In a robot wrist, one spur gear drives a tube that runs forward through a hollow reducer. This part joins gear and tube. Positions are from its rear end, along the common axis.

- Bearing 6908 (40 × 62 × 12) at 0 to 12. It must float endwise in its housing.
- Gear: module 2, 58 teeth, bore 45, at 18 to 36, with an 8 mm key.
- A larger gear on the same axis begins at 42, and turns at another speed. From there on the way through it is 42 mm wide.
- Tube: 28 mm outside, from 96 forward, with a 6 mm key 25 long centred at 112. It is pressed in 32 deep.
- Inside, a separate coupling 24 mm across turns from the rear end to 28.

Peak torque is 57 N m at up to 2,000 rpm, in oil. Quantity: 1,500 a year.

Everything here is nested, so the diameters follow from the inside out. The bore is 26 mm at the rear, 1 mm clear of the coupling, and 28 from 93 onward for the tube. Outside, 40 mm passes the 42 mm hollow with 1 mm to spare.

The hub is turned from thick-walled 42CrMo4 tube, with its seats ground. The bearing sits at 40 and the gear at 45, both pushed on from the rear. A 49 mm collar from 36 to 40 stops the gear and stays 2 mm off the neighbouring one.

The inner keyway is broached through the full length, as a broach needs a way out. It leaves 3.2 mm of wall at the 40 mm diameters, so the gear's keyway is milled on the opposite side. The tube's key carries 57 N m / 14 mm = 4.1 kN on 19 × 2.5 mm of flank, or 86 MPa.

The part in CadQuery (millimetres):

```python
"""A5 hub. z runs forward along the common axis; the rear end, from which the brief measures, is at z = -422."""

import cadquery as cq

PRESS = 0.03
SEAT = 0.01
KEYS = {6: (6, 3.5, 2.8), 8: (7, 4, 3.3)}  # DIN 6885 by width: height, depth in shaft, in hub
BEARINGS = {"6908": (40, 62, 12)}
A5_WHEEL_WIDTH = 18
HOUSING_X = -410
A4_X = -345
A5_WHEEL_X, A4_WHEEL_X = -404, A4_X - 35
A5_KEY = 6
A5_WHEEL_BORE = 45
A5_WHEEL_KEY = 8
EDGE = 0.5

A5_TUBE_X, A5_HUB_X = -326, HOUSING_X - BEARINGS["6908"][2]
A5_HUB_SEATS, A5_HUB_END = (BEARINGS["6908"][0] + SEAT, A5_WHEEL_BORE + PRESS), A5_TUBE_X + 32

bearing_r, wheel_r = A5_HUB_SEATS[0] / 2, A5_HUB_SEATS[1] / 2
collar_r, front_r = 49 / 2, 40 / 2
collar_start, collar_end = A5_WHEEL_X + A5_WHEEL_WIDTH, A4_WHEEL_X - 2
bore_r, tube_r = 26 / 2, 28 / 2
tube_stop = A5_TUBE_X - 3

# (radius, z) corners, with a lead-in on each edge that stands out
outside = [
    (0, A5_HUB_X),
    (bearing_r - EDGE, A5_HUB_X),
    (bearing_r, A5_HUB_X + EDGE),
    (bearing_r, HOUSING_X),
    (wheel_r - EDGE, HOUSING_X),
    (wheel_r, HOUSING_X + EDGE),
    (wheel_r, collar_start),
    (collar_r - EDGE, collar_start),
    (collar_r, collar_start + EDGE),
    (collar_r, collar_end - EDGE),
    (collar_r - EDGE, collar_end),
    (front_r, collar_end),
    (front_r, A5_HUB_END - EDGE),
    (front_r - EDGE, A5_HUB_END),
    (0, A5_HUB_END),
]
inside = [
    (0, A5_HUB_X),
    (bore_r + EDGE, A5_HUB_X),
    (bore_r, A5_HUB_X + EDGE),
    (bore_r, tube_stop - EDGE),
    (bore_r + EDGE, tube_stop),
    (tube_r, tube_stop),
    (tube_r, A5_HUB_END - EDGE),
    (tube_r + EDGE, A5_HUB_END),
    (0, A5_HUB_END),
]

hub = cq.Workplane("XZ").polyline(outside).close().revolve(360, (0, 0), (0, 1))
hub = hub.cut(cq.Workplane("XZ").polyline(inside).close().revolve(360, (0, 0), (0, 1)))

hub_keyway = cq.Workplane("XY", origin=(0, 0, A5_HUB_X)).box(
    tube_r + KEYS[A5_KEY][2], A5_KEY, A5_HUB_END - A5_HUB_X, centered=(False, True, False)
)
hub = hub.cut(hub_keyway)

# opposite the broached keyway
clear = 0.5
A5_HUB_KEY = (
    cq.Workplane("YZ", origin=(-A5_WHEEL_BORE / 2 - clear, 0, A5_WHEEL_X + A5_WHEEL_WIDTH / 2))
    .slot2D(16, A5_WHEEL_KEY, 90)
    .extrude(KEYS[A5_WHEEL_KEY][1] + clear)
)
hub = hub.cut(A5_HUB_KEY)

result = hub
```
